The vessel of a 100 ml Schlenk flask; 3,000 a year. Heights count from the bulb's bottom.

- Mantle and cork ring: 64 mm sphere.
- Stopper: NS 14/23 (14.5 mm mouth, 1 in 10, 23 mm long), mouth at 103; its clip needs a 20 mm bead. A clamp holds the neck.
- Valve insert, on a parallel axis 25 mm from the bulb's: its cap has a 12 x 1.5 round thread from 88 to 94.5 and rests on a rim at 96.
- Its plug: 7.42 mm land; 1.5 mm O-ring on a 5.1 mm groove, sliding between 88.3 and 94.3; 90° nose, 1.6 to 4.4 mm across, tip at 68.5 when shut. Way through: at least the area of a 2 mm bore.
- Hose of 6 mm bore, pointing outward, joining between 72 and 86; end within 65 mm of the bulb's axis.
- Loads: full vacuum; 90 N nose thrust, 150 N if greased; 10 N across the hose end, 40 N along it.
- Solvents, 121 °C.

Solvents, heat and a clear view of the contents call for borosilicate glass. The bulb is blown in a mould, barrel and arm are fused on, and after annealing the socket and barrel are ground.

Walls of 1.6 mm in bulb, neck and funnel fuse evenly. Vacuum loads the sphere with only 1 MPa.

The 7.5 mm bore leaves 1.2 mm for the 1.5 mm cord, a squeeze of about 20%. The thread is raised on the 11 mm barrel, so the full 1.75 mm wall carries the thrust: 150 ÷ 51 = 2.9 MPa. The bore's mouth opens to 8.5 mm and leads the O-ring in.

The seat is a 90° cone on a 2.5 mm bore. Below it, a funnel drains into the bulb. It ends 31.8 mm from the bulb's axis, inside the sphere's radius.

The 7.8 mm arm sees 5.4 MPa from 10 N across its end. Along it, 40 N gives about 12 MPa in the barrel's waist, so the arm must be held while a hose goes on or comes off.

The model, in build123d:

```python
"""Flask."""

from math import sqrt
from build123d import *

BULB_D = 64
BULB_R = BULB_D / 2
WALL = 1.6
NECK_D, NECK_BLEND, SHOULDER_R, SHOULDER_DROP = 21.5, 10, 4, 1.5
RIM_Z = 103
BEAD_D, BEAD_H, SOCKET_WALL = 20, 5, 1.3
SOCKET_D, SOCKET_L, SOCKET_TAPER = 14.5, 23, 1 / 10  # NS 14/23 socket, ISO 383
SOCKET_Z = RIM_Z - SOCKET_L
SOCKET_END_D = SOCKET_D - SOCKET_L * SOCKET_TAPER
LEAD_IN = 0.5  # eases mouths and the ends of threads
VALVE_X = 25
BARREL_D, BARREL_BORE = 11, 7.5
BARREL_TOP, RIM_EDGE = 96, 0.4
THREAD_D, THREAD_Z, THREAD_L = 12, 88, 6.5  # round thread, raised on the barrel's full wall and ending short of its rim
SEAT_Z, SEAT_BORE, THROAT_L = 69, 2.5, 6
WAIST_D, WAIST_Z = 9.5, 58
FUNNEL_D, FUNNEL_Z, FUNNEL_BLEND = 13.6, 44, 3
ARM_Z, ARM_L = 79.5, 33
ARM_D, ARM_BORE, ARM_PLAIN_L = 7.8, 5, 17
FLARE, FLARE_L, ARM_BLEND = 0.8, 12, 1.5
BARB_D, BARB_ROOT_D, BARB_BORE = 7.6, 6.7, 4
BARB_PITCH, BARB_BACK = 5.8, 0.8
HOSE_L = 2 * BARB_PITCH
VALVE_PLANE = Plane.XZ.shift_origin((VALVE_X, 0, 0))
ARM_PLANE = Plane((VALVE_X, 0, ARM_Z), x_dir=(0, 0, 1), z_dir=(0, 1, 0))


def round_corner(sketch, r, z, radius):
    fillet(sketch.vertices().sort_by_distance((r, z, 0))[0], radius)


def half_section(*corners):
    """A sketch through (r, z) corners; a third number rounds that corner."""
    with BuildSketch() as sketch:
        Polygon(*[corner[:2] for corner in corners], align=None)
        for corner in corners:
            if len(corner) == 3:
                round_corner(sketch, *corner)
    return sketch.sketch


def revolve_on(plane, section, mode=Mode.ADD):
    revolve(plane * section, Axis(plane.origin, plane.y_dir), mode=mode)


def with_bulb(neck, radius, neck_r, blend):
    """Half a ball, blended into the half section of its neck."""
    with BuildSketch() as sketch:
        with Locations((0, BULB_R)):
            Circle(radius)
        split(bisect_by=Plane.YZ)
        add(neck)
        round_corner(sketch, neck_r, BULB_R + sqrt(radius**2 - neck_r**2), blend)
    return sketch.sketch


def bulb_outside():
    neck_r, bead_z = NECK_D / 2, RIM_Z - BEAD_H
    neck = half_section(
        (0, BULB_R), (neck_r, BULB_R), (neck_r, SOCKET_Z - SHOULDER_DROP, SHOULDER_R),
        (SOCKET_END_D / 2 + WALL, SOCKET_Z + 0.3, 1), (SOCKET_D / 2 + SOCKET_WALL, bead_z - 0.6, 0.8),  # socket
        (BEAD_D / 2, bead_z + 0.4, 1), (BEAD_D / 2, RIM_Z, WALL), (0, RIM_Z))  # bead for a joint clip
    return with_bulb(neck, BULB_R, neck_r, NECK_BLEND)


def bulb_inside(stock=0):
    """stock: glass left in the socket for grinding."""
    neck_r, mouth_r, taper_l = NECK_D / 2 - WALL, SOCKET_D / 2 - stock, SOCKET_L + 0.6
    neck = half_section(
        (0, BULB_R), (neck_r, BULB_R), (neck_r, SOCKET_Z - SHOULDER_DROP - 0.9, SHOULDER_R - WALL),
        (mouth_r - taper_l * SOCKET_TAPER / 2, RIM_Z - taper_l, 1), (mouth_r, RIM_Z, LEAD_IN),  # NS 14/23
        (mouth_r + 2 * LEAD_IN, RIM_Z + 0.05), (0, RIM_Z + 1))
    return with_bulb(neck, BULB_R - WALL, neck_r, NECK_BLEND + WALL)


def barrel_outside(stock=0):
    """stock: glass left on the rim for grinding."""
    barrel_r, thread_r, thread_top, top = BARREL_D / 2, THREAD_D / 2, THREAD_Z + THREAD_L, BARREL_TOP + stock
    return half_section(
        (0, BULB_R), (FUNNEL_D / 2, BULB_R), (FUNNEL_D / 2, FUNNEL_Z, 50), (WAIST_D / 2, WAIST_Z, 20), (barrel_r, SEAT_Z + 2, 30),
        (barrel_r, THREAD_Z - 2 * LEAD_IN, WALL), (thread_r, THREAD_Z), (thread_r, thread_top),  # thread
        (barrel_r, thread_top + LEAD_IN, 1), (barrel_r, top, RIM_EDGE), (0, top))


def barrel_inside(stock=0):
    """stock: glass left in the bore for grinding."""
    bore_r, throat_r, funnel_r = BARREL_BORE / 2 - stock, SEAT_BORE / 2, FUNNEL_D / 2 - WALL
    return half_section(
        (0, BULB_R), (funnel_r, BULB_R), (funnel_r, FUNNEL_Z, 50), (WAIST_D / 2 - WALL, WAIST_Z + 1, 8),  # funnel
        (throat_r, SEAT_Z - THROAT_L, 5), (throat_r, SEAT_Z), (bore_r, SEAT_Z + bore_r - throat_r, 2),  # seat
        (bore_r, BARREL_TOP - 2 * LEAD_IN), (bore_r + 2 * LEAD_IN, BARREL_TOP + 2 * LEAD_IN), (0, BARREL_TOP + 2 * LEAD_IN))


def arm_outside():
    root_r, barbs = BARB_ROOT_D / 2, []
    for start in (ARM_L - HOSE_L, ARM_L - BARB_PITCH):
        barbs += [(root_r, start, 0.5), (BARB_D / 2, start + BARB_BACK, 0.8)]
    return half_section(
        (0, 0), (ARM_D / 2 + FLARE, 0), (ARM_D / 2, FLARE_L, 30), (ARM_D / 2, ARM_PLAIN_L, 20),
        *barbs, (root_r, ARM_L, 0.6), (0, ARM_L))


def arm_inside():
    return half_section(
        (0, 0), (ARM_BORE / 2, 0), (ARM_BORE / 2, ARM_PLAIN_L, 10), (BARB_BORE / 2, ARM_L - HOSE_L, 10),
        (BARB_BORE / 2, ARM_L + 1), (0, ARM_L + 1))


with BuildPart() as room:
    revolve_on(Plane.XZ, bulb_inside())
    revolve_on(VALVE_PLANE, barrel_inside())
    fillet(room.edges(Select.NEW), FUNNEL_BLEND)
    revolve_on(ARM_PLANE, arm_inside())
    fillet(room.edges(Select.NEW), ARM_BLEND)
with BuildPart() as flask:
    revolve_on(Plane.XZ, bulb_outside())
    revolve_on(VALVE_PLANE, barrel_outside())
    fillet(flask.edges(Select.NEW), FUNNEL_BLEND)
    revolve_on(ARM_PLANE, arm_outside())
    fillet(flask.edges(Select.NEW), ARM_BLEND)
    add(room.part, mode=Mode.SUBTRACT)

result = flask.part
```
